The front rails of our wooden step ladder run free for 277 mm below the bottom step. Each of these ends needs a stiffener to the step, two per ladder, so 40,000 a year.

Take the corner where the step's underside meets the rail's inner face as datum. The angle there is 94 degrees. Both boards are 19 mm pine. You may use the first 100 mm of the step and the first 120 mm of the rail.

Two loads come from the foot. A kick from outside pushes it inward with 100 N. Standing on the bottom step presses it upward with up to 445 N, acting 29 mm outboard of the step's bearing, which tries to spread the rail. Expect damp storage.

A diagonal strut turns the corner into a triangle. It leaves the step 66 mm from the corner at 50 degrees and meets the rail 86 mm down, so its line passes 66 × sin 50° = 50.6 mm from the corner.

The kick gives 100 × 277 / 50.6 = 550 N of compression. Spreading gives 445 × 29 / 50.6 = 255 N of tension, which also bends the tabs, as each rivet sits 11 mm from its bend. The strip is 3 × 13 mm, and 8.8 mm of its width is left beside the rivet hole. There the stress is 255 × sin 50° × 11 / 13.2 = 163 MPa, under the 235 MPa yield of S235.

It is stamped from strip, bent twice along parallel lines and zinc plated. The 20 mm tabs lie flat on step and rail, each with a 4.2 mm hole for a rivet and rounded corners. The same piece fits left and right.

The model, in CadQuery:

```python
"""Knee brace. Origin: in the middle of the diagonal's upper face.

The diagonal lies level here, with the corner above it and the step's tab at -X.
"""

from math import asin, atan, cos, degrees, radians, sin, tan
import cadquery as cq

SIDES = (-1, 1)
LEAN = 17
PITCH = 305
TAPER = 45
STRIP = 3
CORNER_R = 3
BRACE_RUN = 66
BRACE_ANGLE = 50
BRACE_TAB = 20
BRACE_W = 13
BRACE_HOLE_AT = 11
SMALL_HOLE = 4.2
COS = cos(radians(LEAN))
SLOPE = TAPER / 2 / PITCH
SPLAY = degrees(atan(SLOPE))
BRACE_CORNER = 90 + degrees(asin(sin(radians(SPLAY)) * COS))
BRACE_BENDS = {-1: BRACE_ANGLE, 1: 180 - BRACE_CORNER - BRACE_ANGLE}
BRACE_SPAN = BRACE_RUN * sin(radians(BRACE_CORNER)) / sin(radians(BRACE_BENDS[1]))


def brace_tab(end):
    """At the hole in a brace's upper (-1) or lower (1) tab, z pointing into the wood."""
    bend = cq.Location((end * BRACE_SPAN / 2, 0, 0), (0, 1, 0), end * BRACE_BENDS[end])
    return bend * cq.Location((end * BRACE_HOLE_AT, 0, 0))


def tip(end, z):
    """The (x, z) point at a tab's end, z above its upper face."""
    x, _, height = (brace_tab(end) * cq.Location((end * (BRACE_TAB - BRACE_HOLE_AT), 0, z))).toTuple()[0]
    return x, height


knees = [(end * (BRACE_SPAN / 2 - STRIP * tan(radians(BRACE_BENDS[end] / 2))), -STRIP) for end in SIDES]
brace = (
    cq.Workplane("XZ", origin=(0, BRACE_W / 2, 0))
    .polyline([
        tip(-1, 0), (-BRACE_SPAN / 2, 0), (BRACE_SPAN / 2, 0), tip(1, 0),
        tip(1, -STRIP), knees[1], knees[0], tip(-1, -STRIP),
    ])
    .close()
    .extrude(BRACE_W)
)

# bends: outside, then inside
brace = brace.edges("|Y and >Z").fillet(2 * STRIP)
inside = cq.selectors.BoxSelector(
    (-BRACE_SPAN / 2, -BRACE_W, -STRIP - 0.1), (BRACE_SPAN / 2, BRACE_W, -STRIP + 0.1)
)
brace = brace.edges("|Y").edges(inside).fillet(STRIP)

# tab corners: the four shortest straight edges
brace = brace.edges("%LINE").sort(lambda e: e.Length())[:4].fillet(CORNER_R)

for end in SIDES:
    brace = brace.cut(cq.Workplane(cq.Plane(brace_tab(end))).circle(SMALL_HOLE / 2).extrude(-STRIP))

result = brace
```
